Growers clean the sprayer's suction strainer through an opening in the right flank of the bodywork, often with gloves on and no tools to hand. Please design its cover.

The flank is flat there, painted 1.9 mm sheet, and slopes outward toward the bottom. The opening is 196 mm long and 176 high, with corners of 40 radius. Measured from its centre, the flat area ends 111 up and down the slope, and the edge of a hole for the exhaust lies 144 forward. The cover has to keep out rain, spray drift and twigs, but needn't be watertight. Nothing leans on it. We make 300 a year, and it should match the body.

Since the flank is flat and slopes so that water runs off, a flat plate lying on the outside is enough. I cut it by laser from the same 1.9 mm DC01 as the body and give it the same paint. It weighs about 0.7 kg and needs no hinge.

It measures 252 × 200 mm, with corners of 40 mm radius. Top and bottom lap the opening by 12 mm, which sheds rain and stays 11 short of the ends of the flat area. The sides lap by 28 mm, to make room for the screws, and the front edge still keeps 18 mm from the exhaust hole.

Two M6 thumb screws, 224 mm apart on the middle line, hold it and come undone with a gloved hand. Their holes are 6.6 mm and lie 14 mm outside the opening, so there is sheet behind them for two M6 clinch nuts, pressed into 8.7 mm holes from the inside of the flank. The sheet itself is too thin to tap: 1.9 mm gives an M6 screw less than two turns of thread.

The part in OpenSCAD (millimetres):

```openscad
// Service hatch. Comes off with two thumb screws

$fn = 96;

SIDES = [-1, 1];  // front and rear screw
SKIN = 1.9;
CLEAR = 6.6;  // M6
SERVICE_PORT = [196, 176, 40];  // length, width, corner radius
HATCH_LAP = [28, 12];
HATCH_SCREWS = 224;
HATCH_NUTS = [for (k = SIDES) [k * HATCH_SCREWS / 2, 0]];

module rectangle_rounded(length, width, radius) {
    offset(r = radius)
        square([length - 2 * radius, width - 2 * radius], center = true);
}

module hatch() {
    linear_extrude(height = SKIN)
        difference() {
            rectangle_rounded(
                SERVICE_PORT[0] + 2 * HATCH_LAP[0],
                SERVICE_PORT[1] + 2 * HATCH_LAP[1],
                SERVICE_PORT[2]
            );
            for (p = HATCH_NUTS)
                translate(p)
                    circle(d = CLEAR);
        }
}

hatch();
```
